Design the right-hand end of an outdoor electrical box that weighs 7 kg and bolts to a floor or a wall. Take the ground under the box's centre as datum. The back and front sheets have side flanges whose outer faces are 132.5 mm to the right; they reach 54 mm behind and 54 mm in front of centre, the front one up to 180 mm height. The back's top ledge has its underside at 387 mm. A removable cover closes the top and the upper front, down to 160 mm height; its inner top face is at 388.5 mm, its inner front face is 54 mm forward, and its side skirts hang with their inner faces at 135.5 mm. Rain driven past those skirts must not get in. Bolts are 3/8 in, 149.5 mm to the right: one in the floor on the centre line, three in the wall at 90, 196 and 302 mm height. The wall is 61.5 mm behind centre. A 33.4 mm conduit hub enters at 317 mm height on the centre line. Quantity: 2,000 a year.

Closing the box, carrying it and blocking rain can all come from one blank, so I cut this end from 1.5 mm DC01 by laser and bend every feature outward or inward from a flat wall.

A foot 76 mm wide turns out at ground level, and a wall flange 248 mm high turns out at the wall plane. Both reach 28 mm beyond the side, leaving about 7 mm of metal outside the 10.3 mm bolt holes. Hung on a wall, each end carries about 35 N, which is little for a flange of that length.

Above 180 mm the front edge returns inward by 16 mm, 2 mm behind the cover, and the top edge returns as far, 1.5 mm under it. Water that gets past a skirt meets a flange instead of an open edge. The top return is also where the back's ledge is welded.

The conduit hole is 34.9 mm, 0.75 mm clear all round. Edges a hand meets are broken by 0.3 mm.

CAD program (CadQuery, mm):

```python
"""Right end."""

import cadquery as cq

T, BEND_R = 1.5, 1.5
CORNER = T + BEND_R
EDGE_BREAK = 0.3  # every laser-cut blank is brushed; the break is drawn only where a hand meets it
WIDTH, DEPTH, HEIGHT = 268, 108, 388.5
SIDE, BACK, FRONT = WIDTH / 2, DEPTH / 2, -DEPTH / 2
INNER = SIDE - T
FLOOR = 3  # the floor stands clear of the ground to drain
LAP, RELIEF = 18, 1.5  # spot-welded flanges
SILL = 180
RETURN, END_FRONT, END_TOP = 16, FRONT + 2, HEIGHT - T  # the ends' front and top flanges; the top one is welded under the ledge
SPOT_D, SPOT_DEPTH, SPOT_Z = 6, 0.2, range(26, 400, 100)  # marks of the spot welds
TAB_TIP, TAB_R, BOLT_X, BOLT_D = 162, 6, 149.5, 10.3  # feet and wall flanges, for 3/8 in bolts
FOOT_W = 76
WALL_Y, WALL_Z, WALL_LENGTH, WALL_PITCH = 61.5, 196, 248, 106
CONDUIT_Z = 317
CONDUIT_HOLE = 34.9
COVER_EDGE = 160
M = T / 2
END_FACE = [(SIDE - M, LAP), (SIDE - M, M), (TAB_TIP, M)]
TOP_RETURN = [(SIDE - M, END_TOP - LAP), (SIDE - M, END_TOP - M), (SIDE - RETURN, END_TOP - M)]
FRONT_RETURN = [(SIDE - M, 0), (SIDE - M, END_FRONT + M), (SIDE - RETURN, END_FRONT + M)]
TOP_SPAN, FRONT_SPAN = (END_FRONT + CORNER, BACK - CORNER), (SILL + RELIEF, END_TOP - CORNER)
END_PLAN = [(SIDE - M, 0), (SIDE - M, WALL_Y - M), (TAB_TIP, WALL_Y - M)]


def bent(plane, line, start, end):
    """Sheet bent along a middle line on a plane, from start to end along the plane's normal."""
    first, bend, last = (cq.Vector(*point) for point in line)
    u, v = (first - bend).normalized(), (last - bend).normalized()
    corner = bend - (u + v) * M
    a, b = (first - bend).Length + M, (last - bend).Length + M

    def at(along_u, along_v):
        """A point measured along the two legs from the sharp outer corner."""
        point = corner + u * along_u + v * along_v
        return point.x, point.y

    return (
        cq.Workplane(plane)
        .workplane(offset=start)
        .moveTo(*at(a, 0))
        .lineTo(*at(CORNER, 0))
        .tangentArcPoint(at(0, CORNER), relative=False)
        .lineTo(*at(0, b))
        .lineTo(*at(T, b))
        .lineTo(*at(T, CORNER))
        .tangentArcPoint(at(CORNER, T), relative=False)
        .lineTo(*at(a, T))
        .close()
        .extrude(end - start)
    )


def cut_edges(sheet):
    """The edges where a sheet's cut outline meets its two sides."""
    cuts = [f for f in sheet.faces().vals() if 2 * f.Area() < T * f.outerWire().Length()]
    edges = [edge for face in cuts for edge in face.Edges()]
    return sheet.newObject([e for e in edges if sum(e.isSame(other) for other in edges) == 1])


def end_wall():
    """An end between its bends, cut back above the sill for the front flange."""
    bend_y, bend_z = END_FRONT + CORNER, END_TOP - CORNER
    return (
        cq.Workplane("YZ", origin=(INNER, 0, 0))
        .polyline([
            (FRONT, FLOOR),
            (BACK, FLOOR),
            (BACK, bend_z),
            (bend_y, bend_z),
            (bend_y, SILL + RELIEF),
            (bend_y + RELIEF, SILL + RELIEF),
            (bend_y + RELIEF, SILL),
            (FRONT, SILL),
        ])
        .close()
        .extrude(T)
        .edges("|X and <Z")
        .fillet(CORNER)
    )


def end_plate():
    """An end with its foot, its wall flange and two return flanges."""
    foot = bent("XZ", END_FACE, -FOOT_W / 2, FOOT_W / 2).edges("|Z and >X").fillet(TAB_R)
    foot = cut_edges(foot).chamfer(EDGE_BREAK)
    flange = bent("XY", END_PLAN, WALL_Z - WALL_LENGTH / 2, WALL_Z + WALL_LENGTH / 2)
    flange = flange.edges("|Y and >X").fillet(TAB_R)
    flange = cut_edges(flange).chamfer(EDGE_BREAK)

    end = (
        end_wall()
        .union(bent("XZ", TOP_RETURN, -TOP_SPAN[1], -TOP_SPAN[0]))
        .union(bent("XY", FRONT_RETURN, *FRONT_SPAN))
    )
    end = (
        cut_edges(end)
        .filter(lambda e: e.Center().z < COVER_EDGE or e.Center().y > BACK - M)
        .chamfer(EDGE_BREAK)
    )
    end = end.union(foot).union(flange)

    foot_bolt = cq.Workplane("XY", origin=(BOLT_X, 0, 0)).circle(BOLT_D / 2).extrude(T)
    wall_bolts = (
        cq.Workplane("XZ", origin=(BOLT_X, WALL_Y, WALL_Z))
        .rarray(1, WALL_PITCH, 1, 3)
        .circle(BOLT_D / 2)
        .extrude(T)
    )
    end = end.cut(foot_bolt).cut(wall_bolts)
    end = end.edges().filter(lambda e: e.IsClosed()).chamfer(EDGE_BREAK)

    spots = (
        cq.Workplane("YZ", origin=(SIDE, 0, 0))
        .pushPoints([(BACK - LAP / 2, z) for z in SPOT_Z])
        .circle(SPOT_D / 2)
        .extrude(-SPOT_DEPTH)
    )
    return end.cut(spots)


conduit = cq.Workplane("YZ", origin=(SIDE, 0, CONDUIT_Z)).circle(CONDUIT_HOLE / 2).extrude(-T)

result = end_plate().cut(conduit)
```
